In a hand chain hoist's load brake, a ratchet wheel is squeezed between a clutch hub and this part, which must turn with the shaft and pass up to 30 N m to it. The shaft is 15 mm with two flats 12 mm apart, and their end shoulders, the datum, take the squeeze of up to 3.3 kN; the sheave's 35 mm end and its 62 mm bearing lie 0.3 mm behind them. The ratchet, 4.7 mm thick with a 25 mm bore and a 2.5 mm friction facing on each side (31 mm inside, 64 outside), has to turn freely on this part between 5.6 and 15.3 mm, where the clutch hub begins, and the facings may wear by 1.5 mm in all. The brake is covered and must stay dry; 3,000 a year.

One turned piece can be both the friction face and the ratchet's bearing, which keeps the two square to each other. I turn it from C45 bar and broach the bore to the shaft's flatted section, with 0.04 mm of play. The surface stays bare.

The flange is 64 mm across, so it backs the whole facing: 3,300 N over 2,460 mm² is 1.3 MPa. It is 4.5 mm thick.

In front, a 24.85 mm boss carries the ratchet. It ends 1.5 mm short of the clutch hub. If it were longer, the clutch hub would meet it before the facings had worn by their full 1.5 mm, and the brake would let go.

Behind the flange a 28 mm step, 1.1 mm high, rests on the shaft's shoulders. It holds the flange 1.4 mm clear of the bearing, and if the shaft drifts, only the step touches the sheave's end.

The model, in build123d:

```python
"""Brake hub. Z runs toward the clutch hub from the sheave's middle plane; the shaft's shoulders, the datum, lie at HUB_SEAT, 30.4."""

from build123d import *

SNUG = 0.02
SHEAVE_SHOULDER = 16.1
BALL_BEARING = (35, 62, 14)
SHAFT_NEEDLES = (15, 21, 12)
BEARING_END = SHEAVE_SHOULDER + BALL_BEARING[2]
COLLAR_D = 24
FRICTION_RING = (31, 64, 2.5)  # bore, outside, thickness
HUB_SEAT = BEARING_END + 0.3
HUB_FLATS = 12
HUB_AT = 31.5
BRAKE_AT = 36
HUB_BOSS = 25
RATCHET_AT, RATCHET_T = BRAKE_AT + FRICTION_RING[2], 4.7
CLUTCH_AT = RATCHET_AT + RATCHET_T + FRICTION_RING[2]


def turned(*points):
    """A half section of (radius, z) or (radius, z, fillet) points, revolved about Z."""
    with BuildPart() as part:
        with BuildSketch(Plane.XZ):
            add(rounded([(*point, 0)[:3] for point in points]))
        revolve(axis=Axis.Z)
    return part.part


def stepped(start, steps, ends=0.5):
    """Half section of a shaft with chamfered ends; each step is (diameter, z of its end), and a cone adds its diameter there."""
    points, z = [], start
    for d, end, *cone in steps:
        points, z = points + [(d / 2, z), ([d, *cone][-1] / 2, end)], end
    first, last = points[0][0], points[-1][0]
    return [(0, start), (first - ends, start), (first, start + ends), *dict.fromkeys(points[1:-1]), (last, z - ends), (last - ends, z), (0, z)]


def rounded(corners):
    """An outline from (x, y, radius) corners."""
    with BuildSketch() as outline:
        Polygon(*[c[:2] for c in corners], align=None)
        for x, y, radius in corners:
            if radius:
                fillet(outline.vertices().sort_by_distance((x, y, 0))[0], radius)
    return outline.sketch


def flatted(d, across_x, across_y, play=0):
    """Section of a shaft with flats."""
    with BuildSketch() as outline:
        Circle((d + play) / 2)
        Rectangle(across_x + play, across_y + play, mode=Mode.INTERSECT)
    return outline.face()


HUB_SECTION = (SHAFT_NEEDLES[0], HUB_FLATS, COLLAR_D)
BOSS_END = CLUTCH_AT - 1.5  # room for the facings to wear
BRAKE_HUB = stepped(HUB_SEAT, [(28, HUB_AT), (FRICTION_RING[1], BRAKE_AT), (HUB_BOSS - 0.15, BOSS_END)], ends=0.3)


def hub_bore():
    return flatted(*HUB_SECTION, 2 * SNUG)


with BuildPart() as hub:
    add(turned(*BRAKE_HUB))
    extrude(hub_bore(), BOSS_END, mode=Mode.SUBTRACT)

result = hub.part
```
